The top board of a small tracked robot carries the user's electronics and ties the two side frames together. Positions are from its centre, X across and Y along.
- Four M3 screws at X ±33, Y ±49, with 10 mm washers.
- An Arduino Uno R3 lies across it near the middle, either way round. Its M3 holes, from the board's corner: (13.97, 2.54), (15.24, 50.8), (66.04, 7.62), (66.04, 35.56).
- A micro servo near the +Y end: opening 23 x 12.5 mm, two screws 28 mm apart.
- At the middle of each long edge two leads come up, each with a 2.54 mm square plug.
- Room for other boards and battery holders.
- Payload 5 N; bare circuit boards lie on it.
- Users drill it by hand, and the hole pattern changes between batches.
- Within 110 x 155 mm. Dry indoor use; 20,000 a year.

Bare boards need an insulator and users need something they can drill, so the deck is plywood. It is laser-cut, because a new hole pattern is then only a new file.

The board is 78 x 137 x 3 mm. With 5 N in the middle of the 98 mm between screws, the moment is 122 N mm. The section through the lead holes has 66 × 3² / 6 = 99 mm³, so it sees about 1.2 MPa.

Eight 3.2 mm holes take the Uno in its two positions. It covers the lead holes, though: 3.8 of their 6 mm one way round, and the whole of the +X one the other way. Flat on the deck it would block the leads, so it stands on four 6 mm plastic spacers with an M3 thread, with the leads drawn out from under it before it is screwed down. Its solder tails take about 2 mm of that height, and the 4 mm left pass the 1.3 mm leads. M3 x 16 screws go up through 3 mm of deck, 6 of spacer and 1.6 of Uno, and leave 5.4 mm for a nut. Three get one. At the Uno's hole (15.24, 50.8) the header is about 2.3 mm from the centre, and a nut needs 2.75, so there the screw holds in its spacer's thread and only locates the board. The user buys spacers, screws and nuts with the Uno, so the kit's instructions must list them. The servo's opening is centred at Y 53, beyond the board. Each lead hole is 6 mm, since two plugs side by side measure 5.7 mm over their corners. Two openings of 10.5 mm and fourteen holes of 4 and 5 mm serve other boards and holders. The corners are rounded to 1.5 mm.

The part in CadQuery (millimetres):

```python
"""Deck."""

import cadquery as cq

BOARD, BOARD_LENGTH, BOARD_CORNER = 3, 137, 1.5
DECK_WIDTH = 78
PLATE_X = 49
BRACKET_Y = 49
BRACKET_REACH = 16
DECK_SCREW_X = PLATE_X - BRACKET_REACH
M3_HOLE = 3.2
LEAD_HOLE, LEAD_HOLE_X = 6, 33.5
SERVO_Y, SERVO_OPENING, SERVO_SCREWS, SERVO_HOLE = 53, (23, 12.5), 28, 2.2  # SG90 micro servo
DECK_HOLES = {
    10.5: [(0, -30), (0, 22.5)],
    5: [(x, -59) for x in (-22.5, -6.5, 11, 27)],
    4: [(0, -62), (0, -42.5), *[(x, y) for x in (-34, 34) for y in (-59, 59)],
        *[(x, y) for x in (-19.5, 15.5) for y in (26.5, 63.5)]],
}
UNO_HOLES = [(13.97, 2.54), (15.24, 50.8), (66.04, 7.62), (66.04, 35.56)]  # Arduino Uno R3, from the corner of its 68.6 x 53.4 board
UNO_CORNERS = {0: (-34.3, -30), 180: (37, 22.5)}  # the board lies across the deck either way round, on 6 mm spacers that let the leads out: its turn, and that corner's place

deck = (
    cq.Workplane("XY")
    .box(DECK_WIDTH, BOARD_LENGTH, BOARD, centered=(True, True, False))
    .edges("|Z").fillet(BOARD_CORNER)
    .faces(">Z").workplane(origin=(0, 0, 0))
)
for d, places in DECK_HOLES.items():
    deck = deck.pushPoints(places).hole(d)
for turn, corner in UNO_CORNERS.items():
    uno_holes = (
        cq.Workplane("XY", origin=(*corner, 0))
        .transformed(rotate=(0, 0, turn))
        .pushPoints(UNO_HOLES)
        .circle(M3_HOLE / 2)
        .extrude(BOARD)
    )
    deck = deck.cut(uno_holes)
deck = (
    deck
    .rarray(2 * DECK_SCREW_X, 2 * BRACKET_Y, 2, 2).hole(M3_HOLE)
    .pushPoints([(-LEAD_HOLE_X, 0), (LEAD_HOLE_X, 0)]).hole(LEAD_HOLE)
    .pushPoints([(0, SERVO_Y)]).rect(*SERVO_OPENING).cutThruAll()
    .pushPoints([(-SERVO_SCREWS / 2, SERVO_Y), (SERVO_SCREWS / 2, SERVO_Y)]).hole(SERVO_HOLE)
)

result = deck
```
